A guitar tuning machine has a greased gear pocket that opens at its back. This part closes the pocket for good once the gears are in. Heights are from the rim of the opening, positive into the pocket.
- Opening: 10.8 mm bore, 1.6 mm deep, in a die-cast housing; flat rim 12.6 mm across. Both parts may carry 0.012 mm of plating per face.
- Inside, a screw head 5 mm across turns with its top level with the rim. A 6 mm washer lies at 2.1 to 2.6 mm, and a 10 mm wheel starts at 2.6 mm. Nothing may rub.
- It may stand at most 1.3 mm out from the rim.
- It holds without screws or glue, and keeps grease in and dust and sweat out.
- It is seen and touched on the finished guitar.
- 600,000 a year.

The cap carries no working load; it has to stay in and clear the screw. Die-cast zinc with chrome suits the volume and the visible back.

A plain press fit between two cast and plated parts would vary too much. The spigot is therefore 0.16 mm smaller than the bore, and six small ribs do the gripping. Their circle is 10.88 mm, 0.08 mm over the bore, or about 0.13 mm once both parts are plated. The ribs crush to suit each housing, and their tapered tips start them in the bore.

The 12.6 mm flange stops on the rim and covers the joint. The spigot is 1.5 mm long, so it stays within the 1.6 mm deep bore and well short of the wheel. The inside is hollowed 0.4 mm below the rim to clear the turning screw head, which leaves a 0.8 mm floor. The cap stands out 1.2 mm.

CAD program (FreeCAD, mm):

```python
"""Back cap."""

import math

import FreeCAD as App
import Part
from FreeCAD import Vector

DRAFT = 1
STEP_DRAFT = 10
EDGE_R = 0.4
CAP_SEAT_D = 10.8
CAP_D, CAP_T, CAP_FLOOR, SPIGOT_H, SPIGOT_BORE, SPIGOT_PLAY = 12.6, 1.2, 0.8, 1.5, 8.4, 0.16
RIBS, RIB_R, RIB_LEAD_IN, CRUSH = 6, 0.25, 20, 0.08


def slope(angle, length):
    return length * math.tan(math.radians(angle))


spigot, floor = (CAP_SEAT_D - SPIGOT_PLAY) / 2, CAP_FLOOR - CAP_T
profile = [
    (0, -CAP_T), (CAP_D / 2, -CAP_T), (CAP_D / 2, 0), (spigot, 0), (spigot - slope(DRAFT, SPIGOT_H), SPIGOT_H),
    (SPIGOT_BORE / 2 + slope(STEP_DRAFT, SPIGOT_H - floor), SPIGOT_H), (SPIGOT_BORE / 2, floor), (0, floor),
]
outline = Part.makePolygon([Vector(x, 0, z) for x, z in profile + profile[:1]])
cap = Part.Face(outline).revolve(Vector(0, 0, 0), Vector(0, 0, 1), 360)
if cap.ShapeType != "Solid":
    cap = cap.Solids[0]

# Round the corner of the bore floor and the outer bottom edge
circles = [e for e in cap.Edges if isinstance(e.Curve, Part.Circle)]
rounded = [
    e for e in circles
    if abs(e.Curve.Radius - SPIGOT_BORE / 2) < 1e-4 or abs(e.Curve.Center.z + CAP_T) < 1e-4
]
cap = cap.makeFillet(EDGE_R, rounded)

# Crush ribs, each with a lead-in
rib_circle_r = (CAP_SEAT_D + CRUSH) / 2 - RIB_R
# The first rib sits at -X, so that the seams lie inside the spigot wall
rib = Part.makeCylinder(RIB_R, SPIGOT_H - EDGE_R, Vector(-rib_circle_r, 0, 0))
lead_in = Part.makeCone(
    RIB_R, RIB_R - slope(RIB_LEAD_IN, EDGE_R), EDGE_R, Vector(-rib_circle_r, 0, SPIGOT_H - EDGE_R)
)
ribs = [
    shape.rotated(Vector(0, 0, 0), Vector(0, 0, 1), i * 360 / RIBS)
    for i in range(RIBS)
    for shape in (rib, lead_in)
]

result = cap.multiFuse(ribs).removeSplitter()
Part.show(result)
```
